The upright fin at the end of each drone boom carries a rudder and its servo. Measure ahead of the rudder's hinge axis and up from the root, in mm. The root section runs from 137 ahead to 46 behind and is 17 thick. A carbon spar of 6 diameter rises 44 ahead, to a height of 96. The hinge axis lies 7 inside one face; the rudder has a nose of radius 13, spans heights 10 to 136 and swings ±25°. Its two hinge lugs, 2 thick, are bonded in at heights 26 and 118 and reach 28.6 ahead. The servo's tray, 56 x 27 x 12, is centred 74 ahead at height 34, with its lead coming from the root. At 17 m/s the side load is about 3.5 N. Both booms use the same piece, so 200 a year are needed.

With only 3.5 N of side load and a spar for the bending, weight decides, so the fin is moulded in light bead foam. It stands 175 high and tapers from a chord of 183 at the root to 33 at the top.

Every recess opens to the same face, the one nearest the hinge axis. The mould can therefore part along the widest line of the nose, and one core forms them all in one shot without slides. Both booms carry the fin the same way round, so one piece fits either.

The servo's pocket has 0.1 play round the tray and leaves about 4 mm of foam behind it where the section is full. A 6.1 groove takes the spar and a narrower one the servo's lead. Slots 2.1 wide hold the lugs. The hollow for the rudder has a radius of 13.6, which leaves 0.6 round the rudder's nose.

CAD program (build123d, mm):

```python
"""Fin, lying with its open face down: height runs along -x from the root at x = -22, and y runs aft, with the rudder's hinge axis at y = 1300."""

import math
from functools import cache
from build123d import *

SIDES = (1, -1)  # port, starboard
FIT = 0.1
EDGE = 3.4  # trailing edges are as thick as foam needs to fill
HINGE_UP = 7
NOSE_R = 13
HINGE_GAP = 0.6
LUG_T = 2
LUG_FOOT = 15
LUG_UP = 2.5
LINK_L = 68
SERVO = (28, 24, 12)
SERVO_OFFSET = 6
TRAY = (56, 27)
TRAY_Y = -LINK_L - SERVO_OFFSET
TAIL_T = 17
RUDDER = dict(x=(-158, -32), y=1300, z=HINGE_UP - TAIL_T / 2, lugs=(-140, -48), servo=-56, arm=-1)
FIN = [(22, 1163, 1346, TAIL_T), (60, 1180, 1344, TAIL_T), (120, 1205, 1341, TAIL_T), (162, 1223, 1338, 14), (182, 1238, 1337, 11), (192, 1264, 1336, 8), (197, 1302, 1335, 5)]  # height over the boom's axis, front, rear, thickness
FIN_SPAR_Y = 1256
FIN_SPAR_D = 6
FIN_SPAR = (-10, 118)
CUT = Mode.SUBTRACT


def block(x, y, z):
    """A box between two x, two y and two z."""
    (x0, x1), (y0, y1), (z0, z1) = map(sorted, (x, y, z))
    return Solid.make_box(x1 - x0, y1 - y0, z1 - z0, Plane((x0, y0, z0)))


def eased(rows, count):
    """Rows at even steps, on curves that pass through the given ones and never overshoot them."""
    steps = [math.hypot(b[0] - a[0], max(abs(v - u) for u, v in zip(a[1:], b[1:]))) for a, b in zip(rows, rows[1:])]
    rates = [[(v - u) / h for u, v in zip(a, b)] for a, b, h in zip(rows, rows[1:], steps)]
    slopes = [rates[0], *([2 * p * q / (p + q) if p * q > 0 else 0 for p, q in zip(a, b)] for a, b in zip(rates, rates[1:])), rates[-1]]
    out = []
    for i in range(count):
        s, k = i * sum(steps) / (count - 1), 0
        while k < len(steps) - 1 and s > steps[k]:
            s, k = s - steps[k], k + 1
        t, h = s / steps[k], steps[k]
        out.append([(1 + 2 * t) * (1 - t) ** 2 * a + t * (1 - t) ** 2 * h * p + t * t * (3 - 2 * t) * b + t * t * (t - 1) * h * q for a, b, p, q in zip(rows[k], rows[k + 1], slopes[k], slopes[k + 1])])
    return out


def slab_section(at, front, rear, thick, edge=EDGE, upright=False):
    """A tail section across x (or across z): an elliptic nose, a flat band, a taper to the trailing edge."""
    spot = (lambda y, w: Vector(w, y, at)) if upright else (lambda y, w: Vector(at, y, w))
    aft, half, chord = spot(1, 0) - spot(0, 0), thick / 2, rear - front
    shoulder, hip = front + 0.22 * chord, front + 0.55 * chord
    turns = [math.radians(a) for a in (90, 60, 30, 0, -30, -60, -90)]
    nose = Edge.make_spline([spot(shoulder - 0.22 * chord * math.cos(t), half * math.sin(t)) for t in turns], [-aft, aft], parameters=list(range(7)))
    flats = [Edge.make_line(spot(shoulder, s * half), spot(hip, s * half)) for s in SIDES]
    tapers = [Edge.make_bezier(spot(hip, s * half), spot(hip + 0.1 * chord, s * half), spot(rear, s * edge / 2)) for s in SIDES]
    return Wire([nose, flats[1], tapers[1], Edge.make_line(spot(rear, -edge / 2), spot(rear, edge / 2)), tapers[0], flats[0]])


def groove(x, y, z, d):
    """A round-bottomed groove along x for a tube of diameter d at (y, z), open downward."""
    with BuildPart() as tool:
        with BuildSketch(Plane.YZ.offset(min(x))):
            with Locations((y, z - 15)):
                SlotCenterToCenter(30, d + FIT, rotation=90)
        extrude(amount=max(x) - min(x))
    return tool.part


def hinge_cuts(flap):
    """What a fixed surface gives up to its flap and servo: the cove, the lugs' slots and the servo's pocket."""
    (x0, x1), y, z, r = flap["x"], flap["y"], flap["z"], NOSE_R + HINGE_GAP
    lip = (y - r * math.cos(math.radians(50)), z + r * math.sin(math.radians(50)))
    with BuildPart() as cove:
        with BuildSketch(Plane.YZ.offset(x0 - 1)):
            with BuildLine():
                TangentArc((y - r, z), lip, tangent=(0, 1))
                Polyline(lip, (lip[0], z + 30), (y + 80, z + 30), (y + 80, z - 30), (y - r, z - 30), (y - r, z))
            make_face()
        extrude(amount=x1 - x0 + 2, dir=(1, 0, 0))
    slots = [block((x - (LUG_T + FIT) / 2, x + (LUG_T + FIT) / 2), (y - r - LUG_FOOT, y), (z - 30, z + LUG_UP)) for x in flap["lugs"]]
    with BuildPart() as pocket:
        with BuildSketch(Plane.XY.offset(z + SERVO[2] / 2)):
            with Locations((flap["servo"], y + TRAY_Y)):
                RectangleRounded(TRAY[0] + FIT, TRAY[1] + FIT, 3)
        extrude(amount=-30)
    return [cove.part, *slots, pocket.part]


@cache
def fin_body():
    """Lying: its height runs along -x."""
    return Solid.make_loft([slab_section(-h, *row) for h, *row in eased(FIN, 16)])


lead = RUDDER["y"] + TRAY_Y
with BuildPart() as fin:
    add(fin_body())
    add(hinge_cuts(RUDDER), mode=CUT)
    add(groove((0, -FIN_SPAR[1]), FIN_SPAR_Y, 0, FIN_SPAR_D), mode=CUT)
    add(groove((0, RUDDER["servo"]), lead, 0, 4), mode=CUT)

result = fin.part
```
